- The front half of a colour sensor's housing, which looks down on a puzzle cube from about 10 mm.
- Datum: optical axis; z = 0 at the front face, z toward the rear half.
- Lens: 14 mm in diameter, with a flange 17 mm in diameter from z = 1.5 to 2.7 mm. It must be fixed and must not fall out forwards.
- Light baffle on the lens: its foot is a cross of 20.0 x 18.8 mm at z = 2.7, and this part centres it.
- Rear half: meets this one at z = 22 mm, 23.2 x 22.0 mm outside. A step in it, 21.9 x 20.7 mm and 0.85 mm deep, is there to line up the two. The joint is closed for good.
- A beam stands behind the sensor at y = 11.1 mm, from z = 13 upward.
- A plug pushed in from the rear loads the lens flange with up to 30 N.
- Yearly need: 20,000.

This is a cup with a window in its floor, moulded in ABS so that it can be welded ultrasonically to the rear half and needs no screws.

The beam behind sets the depth: 22 mm overall leaves 0.1 mm. The raised panels, 0.6 mm high, are therefore on the two sides facing x.

The lens drops in from inside and is welded down. Its opening is 14.1 mm and the floor 1.5 mm thick, so the 17 mm flange rests on a lip about 1.4 mm wide and the lens can't come out at the front. The plug's 30 N shears the floor round the opening with 30 / (π x 14.1 x 1.5) = 0.45 MPa.

The walls are 1.3 mm thick at the joint and draft inward, so that the room at the baffle's foot is 20.2 x 19.0 mm and centres it within 0.1 mm. A tongue 0.8 mm high on the rim enters the rear half's step with 0.05 mm of play a side, and holds the halves in line during the weld.

With flat faces alone neither weld would hold reliably: the ultrasound would have no ridge to melt first, and the tongue would end 0.85 - 0.8 = 0.05 mm short of the step's floor. The part therefore has two ridges of triangular section, each 0.3 mm high and 0.5 mm wide at its foot: one all along the tongue's tip, which is 0.54 mm wide, and one on the floor under the lens flange, in a ring 15.5 mm in diameter. The first has 0.8 + 0.3 - 0.85 = 0.25 mm to melt before the rims meet. The second melts and spreads under the flange.

CAD program (FreeCAD, mm):

```python
"""Sensor nose."""

import math
import FreeCAD as App
import Part
from FreeCAD import Vector

DRAFT = 0.6
WALL = 1.5
SENSOR_HALF, SENSOR_SEAM = (11.6, 11), 22
LENS = 14
RIDGE, RIDGE_FOOT, RIDGE_FLANK = 0.3, 0.5, 38  # height, width and flank angle of the ridges that melt first in the welds
LENS_RIDGE = 15.5  # diameter of the one under the lens flange


def lean(height):
    """How far a drafted wall moves over that height."""
    return height * math.tan(math.radians(DRAFT))


def turned(profile):
    """A solid of revolution about z, from (radius, z) corners."""
    points = [Vector(r, 0, z) for r, z in profile]
    face = Part.Face(Part.makePolygon(points + points[:1]))
    return face.revolve(Vector(0, 0, 0), Vector(0, 0, 1), 360)


def rounded_rectangle(wide, high, radius, z):
    """The outline of a rounded rectangle, centred on the z axis."""
    x, y = wide / 2 - radius, high / 2 - radius
    corners = [(x, y, 0), (-x, y, 90), (-x, -y, 180), (x, -y, 270)]
    arcs = [Part.makeCircle(radius, Vector(cx, cy, z), Vector(0, 0, 1), angle, angle + 90) for cx, cy, angle in corners]
    edges = []
    for arc, following in zip(arcs, arcs[1:] + arcs[:1]):
        edges += [arc, Part.makeLine(arc.Vertexes[-1].Point, following.Vertexes[0].Point)]
    return Part.Wire(edges)


def prism(start, wide, high, radius, amount, taper):
    """A drafted rounded rectangle that stands at z = start."""
    less = abs(amount) * math.tan(math.radians(taper))
    foot = rounded_rectangle(wide, high, radius, start)
    tip = rounded_rectangle(wide - 2 * less, high - 2 * less, radius - less, start + amount)
    return Part.makeLoft([foot, tip], True, True)


def tapered_box(half_x, half_y, radius, start, end):
    """A rounded box that has those sizes at z = start, and draft toward z = end."""
    return prism(start, 2 * half_x, 2 * half_y, radius, end - start, DRAFT)


def sensor_cup():
    """The shell from the seam to the lens end, with the raised panels on its sides."""
    cup = tapered_box(*SENSOR_HALF, 2, SENSOR_SEAM, 0)
    cup = cup.makeChamfer(1, [e for e in cup.Edges if e.BoundBox.ZMax < 0.01])
    panels = tapered_box(SENSOR_HALF[0] + 0.6, SENSOR_HALF[1] - 4, 0.5, SENSOR_SEAM, 4)
    return cup.fuse(panels).removeSplitter()


def sensor_room(end):
    return tapered_box(SENSOR_HALF[0] - 1.3, SENSOR_HALF[1] - 1.3, 0.8, SENSOR_SEAM, end)


def sensor_tongue():
    """Sets the two cups to each other for the weld."""
    return prism(SENSOR_SEAM, 2 * (SENSOR_HALF[0] - 0.7), 2 * (SENSOR_HALF[1] - 0.7), 1.4, 0.8, 2)


def tongue_ridge():
    """Runs along the middle of the tongue's tip; its crest is 0.03 wide."""
    tip, x, y = SENSOR_SEAM + 0.8, 2 * (SENSOR_HALF[0] - 1), 2 * (SENSOR_HALF[1] - 1)
    outer, inner = (prism(tip, x + side * RIDGE_FOOT, y + side * RIDGE_FOOT, 1.1 + side * RIDGE_FOOT / 2, RIDGE, side * RIDGE_FLANK) for side in (1, -1))
    return outer.cut(inner)


def lens_ridge():
    """A ring on the floor; its section goes on into the floor, so that it joins it."""
    r = LENS_RIDGE / 2
    return turned([(r - RIDGE_FOOT, WALL - RIDGE), (r + RIDGE_FOOT, WALL - RIDGE), (r, WALL + RIDGE)])


def make_sensor_nose():
    nose = sensor_cup().fuse(sensor_tongue())
    nose = nose.cut(sensor_room(WALL))
    nose = nose.cut(prism(SENSOR_SEAM, 2 * SENSOR_HALF[0] - 2.6, 2 * SENSOR_HALF[1] - 2.6, 0.8, 1, -2))
    lens_radius = (LENS + 0.1) / 2
    nose = nose.cut(Part.makeCone(lens_radius, lens_radius + lean(WALL), WALL))
    return nose.multiFuse([tongue_ridge(), lens_ridge()]).removeSplitter()


result = make_sensor_nose()
Part.show(result)
```
